The top yoke closes the magnetic circuit of a three-phase, 60 Hz transformer with 4 V a turn. It is laid in after the coils are on. Origin: middle of its upper edge; x along the core, z down, in mm.

- Three limbs, 90 wide and 120 deep, stand at x 0 and ±180. They are built of 2.4 mm packets.
- Limb ends are cut at 45°, in two patterns that alternate by packet. First pattern: centre point at z 50, outer mitres on lines that cross z 0 at x ±230. Second: z 40 and ±220. Half a packet of the first lies at front and rear.
- Coil formers reach up to z 92.
- Two clamp bolts in insulating sleeves of 14 mm outside diameter pass through at x ±90, z 35.
- Core and windings together may lose 373 W at 35 % load.
- 3,000 a year.

Low loss decides both steel and joints. The yoke is a stack of 0.23 mm grain-oriented sheets, sheared to two lengths, notched and punched. The thin sheets keep eddy currents small.

It is 90 mm high, like the limbs are wide, because it carries the same flux. Ten sheets give 2.3 mm of steel in a 2.4 mm packet, so the density is 4 / (4.44 × 60 × 0.0108 × 0.958) = 1.45 T. It also leaves 2 mm above the coil formers.

The ends are mitred at 45° and a 90° notch takes the centre limb. Flux then crosses the grain over a short way only. Long and short packets alternate, so each joint is lapped by 10 mm and bridged by the sheets beside it.

The two holes are 14.5 mm, just enough for the sleeves. They lie midway between limbs, where 75.5 mm of height remains: 1.45 × 90 / 75.5 = 1.73 T, still below saturation at about 2 T.

CAD program (build123d, mm):

```python
"""Top yoke. Mitred at both ends and notched for the centre limb; the long edge is z = 0."""

from build123d import *

LIMB_W = 90
STACK = 120
LIMB_PITCH = 180
CORE_W = 2 * LIMB_PITCH + LIMB_W
PACKET_T = 2.4
CORE_LAP = 10
PACKET_PAIRS = round(STACK / (2 * PACKET_T))
CLAMP_H = 70
YOKE_BOLT_X = LIMB_PITCH / 2
SLEEVE_HOLE = 14.5
BOTH = (-1, 1)


def laminations(long, short, packets, holes=()):
    """A stack of sheared strips, in which so many packets of the short outline lie in turn with those of the long one."""
    with BuildPart() as laps:
        with BuildSketch(Plane.XZ):
            Polygon(*long, align=None)
            Polygon(*short, align=None, mode=Mode.SUBTRACT)
        extrude(amount=PACKET_T / 2, both=True)
    with BuildPart() as stack:
        with BuildSketch(Plane.XZ):
            Polygon(*long, align=None)
            for hole in holes:
                with Locations(hole):
                    Circle(SLEEVE_HOLE / 2, mode=Mode.SUBTRACT)
        extrude(amount=STACK / 2, both=True)
        with GridLocations(0, 2 * PACKET_T, 1, packets):
            add(laps.part, mode=Mode.SUBTRACT)
    return stack.part


x, w, half, d = CORE_W / 2, LIMB_W, LIMB_W / 2, CORE_LAP / 2
long = [(-x, 0), (x, 0), (x, d), (x - w + d, w), (half - d, w), (0, half + d), (d - half, w), (w - x - d, w), (-x, d)]
short = [(d - x, 0), (x - d, 0), (x - w - d, w), (half + d, w), (0, half - d), (-half - d, w), (w - x + d, w)]

result = laminations(long, short, PACKET_PAIRS, [(s * YOKE_BOLT_X, CLAMP_H / 2) for s in BOTH])
```
